- Holds two opposed brushes on an 8 mm commutator, timed to the magnets.
- Datum: the rear cap's flat face; heights run forward.
- Brushes 3 x 3 x 5 mm, centred at 2.8 mm, pressed by 0.7 N springs; 2 mm of wear.
- Brass terminals, 4.8 x 0.8 mm, back the springs 11.7 mm from the axis. They enter from the front.
- Cap: two 2 mm studs, 10.5 mm from the axis, square to the brush line; spigot 28.46 mm, 1.8 mm long from the datum back to the cap's rim, where the tube ends.
- Motor tube: 28 mm bore, widened to 28.5 mm over the last 2.3 mm for the spigot; 31 mm outside. Its 6 mm notch, open rearward, lies 50° anticlockwise of the brush line, seen from the front.
- Two M2.5 screws pass 12 mm from the axis, 90° from the notch.
- A 10.8 mm collar spins between 5.9 and 7.3 mm. One 1.55 mm lead passes round it, centred at 6.4 mm.
- 0.6 A, 4.3 A in a jam; sparks.
- 200,000 yearly.

Brushes, terminals and timing all meet here, so one moulding carries them. Glass-filled PBT insulates, stays stiff when warm, and this grade resists burning near sparks.

The base is a 27.6 mm disc, 1.2 mm thick, riveted down by the cap's studs. Two boxes on it form 3.2 mm square tunnels. They start 4.8 mm from the axis, so a brush worn by 2 mm still has 1.9 mm in its guide. The boxes end at 5.3 mm, 0.6 mm short of the spinning collar. Two side slides form the tunnels; the rest leaves the mould along the axis.

A 5.8 mm key fills the rear of the tube's notch. Its play of 0.1 mm a side, 15 mm from the axis, lets the brushes stray by only 0.4°.

The terminal slots are 4.74 mm wide and grip the 4.8 mm brass. A curved fence, as high as the top of the lead, stands 0.6 mm outside the collar and keeps the lead off it. Open slots let the long screws pass.

The model, in build123d:

```python
"""Brush card."""

from math import sqrt
from build123d import *

UP = (Align.CENTER, Align.CENTER, Align.MIN)
CUT = Mode.SUBTRACT
DRAFT = 1
SEAT_PLAY = 0.2
MOTOR_D = 31
SPIGOT_D = 28.5
SPIGOT_L = 1.8
TIE_M = 2.5
TIE_R = 12
COMM_D = 8
BAND_D = 10.8
BRUSH_W = 3
BRUSH_L = 5
BRUSH_ANGLE = 50
BRUSH_PLAY = 0.2
SPRING_L = 3
CARD_D = 27.6
CARD_T = 1.2
CARD_HOLE = 9.4
STUD_D = 2
STUD_R = 10.5
TERMINAL_W = 4.8
TERMINAL_T = 0.8
TERMINAL_GRIP = 0.06
TAG_Z = 5.2
NOTCH_W = 6
WIRE_D = 1.55
TUNNEL = BRUSH_W + BRUSH_PLAY
BRUSH_Z = CARD_T + TUNNEL / 2
BRUSH_BACK = round(sqrt(COMM_D**2 - BRUSH_W**2) / 2 + BRUSH_L, 1)
TERMINAL_R = BRUSH_BACK + SPRING_L


def make_ring(bore, outside, length, edge=0):
    with BuildPart() as ring:
        Cylinder(outside / 2, length, align=UP)
        if edge:
            chamfer(ring.edges().filter_by(GeomType.CIRCLE), edge)
        Hole(bore / 2)
    return ring.part


with BuildPart() as card:
    add(make_ring(CARD_HOLE, MOTOR_D - SEAT_PLAY, CARD_T))  # a key fills the end of the tube's notch, and so times the brushes to the magnets
    with Locations((0, 0, SEAT_PLAY - SPIGOT_L)):
        add(make_ring(SPIGOT_D + SEAT_PLAY, MOTOR_D - SEAT_PLAY, SPIGOT_L))
    Box(MOTOR_D, NOTCH_W - SEAT_PLAY, MOTOR_D, rotation=(0, 0, BRUSH_ANGLE), align=(Align.MIN, Align.CENTER, Align.CENTER), mode=Mode.INTERSECT)
    Cylinder(CARD_D / 2, CARD_T, align=UP)
    with BuildSketch(Plane.XY.offset(CARD_T)):  # brush boxes, wider round the terminals
        Rectangle(CARD_D, TUNNEL + 2 * CARD_T)
        with PolarLocations(TERMINAL_R + CARD_T, 2):
            Rectangle(4 * CARD_T, TERMINAL_W + 2 * CARD_T)
        Circle(CARD_D / 2 - 0.1, mode=Mode.INTERSECT)
        Rectangle(CARD_HOLE + 0.2, CARD_D, mode=CUT)
    extrude(amount=TUNNEL + 0.9, taper=DRAFT)
    with BuildSketch(Plane.XY.offset(CARD_T)):  # fence that keeps the long lead off the rotor
        with BuildLine(mode=Mode.PRIVATE):
            arc = CenterArc((0, 0), BAND_D / 2 + CARD_T, 85, 55)
        SlotArc(arc, CARD_T)
    extrude(amount=TAG_Z + WIRE_D / 2, taper=DRAFT)
    with Locations((0, 0, BRUSH_Z)):
        Box(CARD_D, TUNNEL, TUNNEL, mode=CUT)
    with BuildSketch(Plane.XY.offset(CARD_T)), PolarLocations(TERMINAL_R + TERMINAL_T / 2, 2):
        Rectangle(TERMINAL_T, TERMINAL_W - TERMINAL_GRIP)  # grips the terminal's edges
    extrude(amount=TAG_Z, mode=CUT)
    Hole(CARD_HOLE / 2)
    with PolarLocations(STUD_R, 2, 90):
        Hole((STUD_D + SEAT_PLAY) / 2)
    with BuildSketch(), PolarLocations(TIE_R + 2, 2, BRUSH_ANGLE + 90):
        SlotCenterToCenter(4, TIE_M + 0.5)
    extrude(amount=CARD_T, mode=CUT)

result = card.part
```
